A geared motor of 0.47 kg stands upside down on a robot's elbow housing, and this part joins the two. The housing is 57.9 mm outside and open at the top with a 43 mm bore; it has four M4 threads on a 50 mm circle, at 0°, 90° and so on. The reducer has a 26 mm pilot 2 mm high, four M4 threads on a 34 mm circle at 45° to those, and a 40 mm body. Its output shaft reaches 26 mm down from its face and must enter the elbow shaft by at least 14 mm; that shaft ends 4 mm below the housing's rim. A clamping collar turns 5 mm below the rim. Peak torque is 8 N m. The reducer must be able to settle on its clamped shaft. Yearly need: 50.

The output shaft limits the thickness: 26 − 4 − 14 leaves at most 8 mm. A 6 mm plate gives 16 mm of engagement and enough depth for the pilot.

The flange centres on the outside of the housing, with a rim of 62 mm that hangs 1.5 mm over it. A spigot inside would take the room of the reducer's screw heads, which reach 41 mm across in the 43 mm bore. These heads are 4 mm high and stay 1 mm above the collar. The rim's bore is 58 mm, so 0.1 mm of play lets the reducer centre itself before the outer screws are tightened.

Eight plain 4.5 mm holes do the fastening. At 8 N m each reducer screw sees 8 / 0.017 / 4 = 118 N sideways, which friction carries. Turned from 6061 bar, the bore and rim come out true to each other.

The part in FreeCAD (millimetres):

```python
"""Elbow motor flange."""

import math
import FreeCAD as App
import Part
from FreeCAD import Vector

LEAD_IN = 0.3
CLEAR = {2: 2.4, 2.5: 2.9, 3: 3.4, 4: 4.5, 5: 5.5, 6: 6.6}
UP = Vector(0, 0, 1)


def polar(radius, angle):
    return radius * math.cos(math.radians(angle)), radius * math.sin(math.radians(angle))


def circle_of(radius, count, start=0):
    return [polar(radius, start + k * 360 / count) for k in range(count)]


ELBOW_GEAR = (40, 50, 26, 10, 26, 3, 6.2, 4, 34)
ELBOW_REDUCER_SCREWS = circle_of(ELBOW_GEAR[8] / 2, 4, 45)
ELBOW_HOUSING_D = 58
ELBOW_FLANGE_SCREWS = circle_of(25, 4)
ELBOW_FLANGE_D, ELBOW_FLANGE_T, ELBOW_FLANGE_RIM = 62, 6, 1.5


def holes(spots, z, d, depth):
    return [Part.makeCylinder(d / 2, depth, Vector(x, y, z - depth)) for x, y in spots]


top = ELBOW_FLANGE_T
bore_r = ELBOW_GEAR[2] / 2
housing_r = ELBOW_HOUSING_D / 2
flange_r = ELBOW_FLANGE_D / 2

# Half section (radius, z), with the lead-in chamfers drawn in
section = [
    (bore_r, 0),
    (housing_r, 0),
    (housing_r, -ELBOW_FLANGE_RIM + LEAD_IN),
    (housing_r + LEAD_IN, -ELBOW_FLANGE_RIM),
    (flange_r - LEAD_IN, -ELBOW_FLANGE_RIM),
    (flange_r, -ELBOW_FLANGE_RIM + LEAD_IN),
    (flange_r, top - LEAD_IN),
    (flange_r - LEAD_IN, top),
    (bore_r + LEAD_IN, top),
    (bore_r, top - LEAD_IN),
]
profile = Part.makePolygon([Vector(r, 0, z) for r, z in section + section[:1]])
piece = Part.Face(profile).revolve(Vector(0, 0, 0), UP, 360)
piece = piece.cut(holes(ELBOW_REDUCER_SCREWS + ELBOW_FLANGE_SCREWS, top, CLEAR[4], top))

result = piece
Part.show(result)
```
